The tank of a crop sprayer empties through its floor, and needs a threaded connection there. z = 0 is the floor's outer face, with the tank above.

- Tank: polyethylene (HDPE), 3 mm wall, with a 26 mm hole in a flat about 80 mm across.
- Below, a stopcock elbow with a G 3/4 swivel nut is screwed on by hand. The nut covers 10 mm of thread, and its flat gasket is 24 mm outside and 17 mm inside.
- A suction strainer, 16 mm across, stands on the elbow and goes up into the tank with it. It must come out the same way for cleaning.
- The joint to the tank must never leak: the contents are pesticide and liquid fertiliser.
- Head of liquid: 0.24 m, and about five times that pressure for an instant in landing.
- 20 a year.

A seal that never leaks is best not a seal at all. Made of the same HDPE as the tank, the outlet can be spin-welded to the floor, with no gasket or bolt to loosen. At 20 a year it is turned from bar; a mould wouldn't pay.

A 26 mm spigot, 3 mm long, fills the hole through the wall. A 36 mm flange, 4 mm thick, lies against the outside and gives a weld ring of 487 mm².

Below it the G 3/4 thread is 11 mm long on a 14 mm neck, enough for the nut's 10 mm with a plain run-out above. The bore is 19 mm, so the strainer passes with 1.5 mm all round. That still leaves about 2.5 mm of wall under the thread, and an end face about as wide for the gasket.

CAD program (CadQuery, mm):

```python
"""Tank outlet. Threaded G 3/4 for the elbow's nut, and spin-welded into the tank's floor, which is z = 0. The strainer passes through it."""

import cadquery as cq

TANK_WALL = 3
OUTLET_HOLE, OUTLET_FLANGE, OUTLET_BORE, OUTLET_L = 26, (36, 4), 19, 14
OUTLET_D = 26.44


def turned(*corners):
    """A round piece about Z, from its half section as (radius, z)."""
    return cq.Workplane("XZ").polyline(corners).close().revolve(360, (0, 0), (0, 1))


(flange, thick), r, bore, end, c = OUTLET_FLANGE, OUTLET_D / 2, OUTLET_BORE / 2, -OUTLET_FLANGE[1] - OUTLET_L, 1

result = turned((bore, end), (r - c, end), (r, end + c), (r, -thick), (flange / 2, -thick), (flange / 2, 0), (OUTLET_HOLE / 2, 0),
                (OUTLET_HOLE / 2, TANK_WALL), (bore, TANK_WALL))
```
